In a two-channel peristaltic pump each tube is pressed by its own hinged track. This one serves the rear channel; 60 a year.

Datum: rotor axis at mid-length; x right, y rearward, z up; angles from x. Six 16 mm rollers run on a 25 mm radius. The tube is 6.4 mm, bore 3.2, at y 13. The front channel closes from 30° to 120°; this one must lag by half a roller pitch.

- Room: y 0 to 29.
- Hinge pin: 6 mm, at x 60, z 22.
- Tail: rests on a post at z 22, x −70 to −48. A latch presses on it at z 31; its M5 screw passes at x −60, y 0.
- Stop: a 4 mm pin stands 4 mm out of the plate behind, 7 mm from the hinge at 122.5°. The open track rests there after 115°.

A stalled rotor drags with up to 54 N. Tubes may leak.

The track must close the tube without crushing it. Both walls together are 3.2 mm; I leave 85 % of that, 2.72 mm, between roller and track. The radius is 25 + 8 + 2.72 = 35.72 mm.

Half a roller pitch is 30°, so the working arc runs from 60° to 150°. At 90° it is longer than the 60° between rollers, so one roller always closes the tube. Straight ramps, tangent to the arc, lead the rollers in and out. The way out is short: below 150° the ramp meets the slope under the tail after 6.2 mm. A sharp edge there would leave a gap to the roller of 3.25 mm, where the tube, with 3.2 mm of wall, is still all but shut, and the rollers would wear the tube through on it. So I round that edge to a 3 mm radius: along the round the gap grows from 2.8 to 6.6 mm, and the 6.4 mm tube opens fully.

I mill it from 6061-T6, with arc and pin bore in one set-up, since their distance sets the squeeze. It is anodised against leaks. The width is 28 mm, 0.5 mm clear on each side. Above the rotor the section is at least 15 mm thick.

The tail is 9 mm thick and relieved by 3 mm on its front side, where the latch screw passes. A curved groove in the rear face, 4.2 mm wide and 4 mm deep, runs over the stop pin and ends at 115°.

The part in FreeCAD (millimetres):

```python
"""Rear track. Axes as in the brief, but y = 0 is the middle of the track's width, which stands at y 14.5 in the pump."""

import math
import FreeCAD as App
import Part
from FreeCAD import Vector

TUBE_D = 6.4
TUBE_BORE = 3.2
PUMP_OUTLINE = [(-70, 50), (-70, -5), (-30, -46), (30, -46), (70, -5), (70, 28.5), (31, 50)]
ROLLER_D = 16
ROLLER_CIRCLE = 25
TRACK_R = ROLLER_CIRCLE + ROLLER_D / 2 + 0.85 * (TUBE_D - TUBE_BORE)  # the rollers squeeze both tube walls by 15 %
REAR_ARC = (60, 150)
TRACK_T = 28
TRACK_TOP = 51
TRACK_FLAT = (-16, 18)
TRACK_LOW = 12.5
TRACK_PIN = (60, 22)
TRACK_PIN_D = 6
KNUCKLE_R = 9.5
TAIL_Z = (22, 31)
POST_X = -48
LATCH_X = -60
TRACK_SWING = 115
STOP_PIN_D, STOP_PIN_R, STOP_PIN_OUT, STOP_PIN_ANGLE, GROOVE_PLAY = 4, 7, 4, 180 - TRACK_SWING / 2, 0.1


def polar(radius, angle):
    return Vector(radius * math.cos(math.radians(angle)), 0, radius * math.sin(math.radians(angle)))


def prism(edges, y, depth):
    """The profile (x, z) moved to y and extruded toward the front."""
    face = Part.Face(Part.Wire(edges))
    face.translate(Vector(0, y, 0))
    return face.extrude(Vector(0, -depth, 0))


def round_off(shape, corners, radius):
    """Round the edges along y that stand nearest to the corners (x, z)."""
    edges = [min(shape.Edges, key=lambda e: e.CenterOfMass.distanceToPoint(Vector(x, 0, z))) for x, z in corners]
    return shape.makeFillet(radius, edges)


arc = REAR_ARC
inner = -1

left, knuckle = PUMP_OUTLINE[0][0] + 1, TRACK_PIN[1] + KNUCKLE_R
pin = Vector(TRACK_PIN[0], 0, TRACK_PIN[1])

section = [Vector(x, 0, z) for x, z in [
    (TRACK_PIN[0], knuckle), (53, knuckle), (TRACK_FLAT[1], TRACK_TOP), (TRACK_FLAT[0], TRACK_TOP),
    (POST_X, TAIL_Z[1]), (left, TAIL_Z[1]), (left, TAIL_Z[0]), (POST_X + 2, TAIL_Z[0]),
    (POST_X + 14, TRACK_LOW), (TRACK_PIN[0], TRACK_LOW)]]
knuckle_arc = Part.Arc(section[-1], pin + Vector(KNUCKLE_R, 0, 0), section[0]).toShape()
piece = prism(Part.makePolygon(section).Edges + [knuckle_arc], TRACK_T / 2, TRACK_T)

# ramps lead the rollers in and out
ramps = [polar(TRACK_R, a) + polar(60, a + turn) for a, turn in zip(arc, (-90, 90))]
first, last = [polar(TRACK_R, a) for a in arc]
track_arc = Part.Arc(first, polar(TRACK_R, sum(arc) / 2), last).toShape()
sweep = Part.makePolygon([last, ramps[1], Vector(0, 0, 0), ramps[0], first]).Edges + [track_arc]
piece = piece.cut(prism(sweep, TRACK_T / 2, TRACK_T))

piece = round_off(piece, [(POST_X + 2, TAIL_Z[0]), (53, knuckle), (POST_X, TAIL_Z[1])], 5.2)
piece = round_off(piece, [(POST_X + 14, TRACK_LOW)], 3)  # the tube opens over this edge

latch_y = sorted((inner * TRACK_T / 2, inner * (TRACK_T / 2 - 3)))
piece = piece.cut(Part.makeBox(LATCH_X + 5 - left, latch_y[1] - latch_y[0], TAIL_Z[1] - TAIL_Z[0],
                               Vector(left, latch_y[0], TAIL_Z[0])))
piece = piece.cut(Part.makeCylinder((TRACK_PIN_D + 0.05) / 2, TRACK_T,
                                    pin + Vector(0, TRACK_T / 2, 0), Vector(0, -1, 0)))

# the stop pin runs in this groove
start = STOP_PIN_ANGLE - 3
end = STOP_PIN_ANGLE + TRACK_SWING - math.degrees(GROOVE_PLAY / STOP_PIN_R)
middle = (start + end) / 2
groove_r = STOP_PIN_D / 2 + GROOVE_PLAY
r_in, r_out = STOP_PIN_R - groove_r, STOP_PIN_R + groove_r
groove = [
    Part.Arc(pin + polar(r_out, start), pin + polar(r_out, middle), pin + polar(r_out, end)).toShape(),
    Part.Arc(pin + polar(r_out, end), pin + polar(STOP_PIN_R, end) + polar(groove_r, end + 90),
             pin + polar(r_in, end)).toShape(),
    Part.Arc(pin + polar(r_in, end), pin + polar(r_in, middle), pin + polar(r_in, start)).toShape(),
    Part.Arc(pin + polar(r_in, start), pin + polar(STOP_PIN_R, start) + polar(groove_r, start - 90),
             pin + polar(r_out, start)).toShape(),
]
piece = piece.cut(prism(groove, (STOP_PIN_OUT - inner * (TRACK_T - STOP_PIN_OUT)) / 2, STOP_PIN_OUT))

result = piece
Part.show(result)
```
